Two of these hold a small motor together by pulling its plastic caps against the ends of a steel housing. Distances run from the face that the head bears on, toward the far end.

- The near cap has a hole of 3.2 mm and a round head pocket 5.4 mm across. There are 13.5 mm from the bearing face to the bracket above.
- The way then leads along the outside of the housing.
- The far cap begins at 67.5 mm. It is 10 mm thick and tapped M3 x 0.5 right through, in glass-filled polyamide.
- Beyond it 11 mm are free.
- The motor's torque passes through the housing, so the part only clamps.
- It is driven from the head's end by an automatic screwdriver, in a dry car cabin.
- 400,000 are needed a year.

Plastic threads are weak, so the bolt should use all 10 mm of them. It is 83 mm long under the head, with 19 mm of thread that starts at 64 mm, 3.5 mm before the far cap. Its tip stands 5.5 mm out of the cap, inside the free 11 mm.

At 400,000 a year I head it from C10C wire and roll the thread. Rolling pushes metal up from the pitch diameter, so the whole shank is left at 2.68 mm and needs no turning. Zinc plating is enough in a dry cabin.

The pocket leaves no room for a spanner. The head is therefore a cylinder, 5.2 mm across and 2.4 mm high, with a socket for a 2 mm hexagon key, 1.5 mm deep. A short taper at the tip leads it into the tapped hole, but can't find the hole after the long way past the housing. The shank has 0.52 mm of play in the near cap's hole, which is 7.5 mm long, so 60 mm further on the tip can stray by 0.52 / 7.5 x 60 = 4 mm. The assembly jig must therefore guide the bolt beside the housing, close to the far cap, until its thread has caught.

CAD program (OpenSCAD, mm):

```openscad
// Tie bolt. Z = 0 is the face that the head bears on; the shank runs toward -Z, so the brief's distances are negative here.

$fn = 96;

BOLT_D = 3;
BOLT_SHANK = 2.68;
BOLT_L = 83;
BOLT_THREAD = 19;
// head for a 2 mm hexagon key
HEAD_D = 5.2;
HEAD_H = 2.4;
KEY_AF = 2;
KEY_DEPTH = 1.5;
HEAD_FILLET = 0.6;

eps = 0.01;

start = BOLT_THREAD - BOLT_L;

module bolt() {
    rotate_extrude()
        polygon(concat(
            [
                [0, -BOLT_L], [BOLT_SHANK / 2 - 0.15, -BOLT_L], [BOLT_D / 2, 0.3 - BOLT_L],
                [BOLT_D / 2, start], [BOLT_SHANK / 2, start], [BOLT_SHANK / 2, 0],
                [HEAD_D / 2, 0]
            ],
            [
                for (a = [0 : 360 / $fn : 90])
                    [HEAD_D / 2 - HEAD_FILLET + HEAD_FILLET * cos(a),
                     HEAD_H - HEAD_FILLET + HEAD_FILLET * sin(a)]
            ],
            [[0, HEAD_H]]
        ));
}

difference() {
    bolt();
    translate([0, 0, HEAD_H - KEY_DEPTH])
        cylinder(d = KEY_AF / cos(30), h = KEY_DEPTH + eps, $fn = 6);
}
```
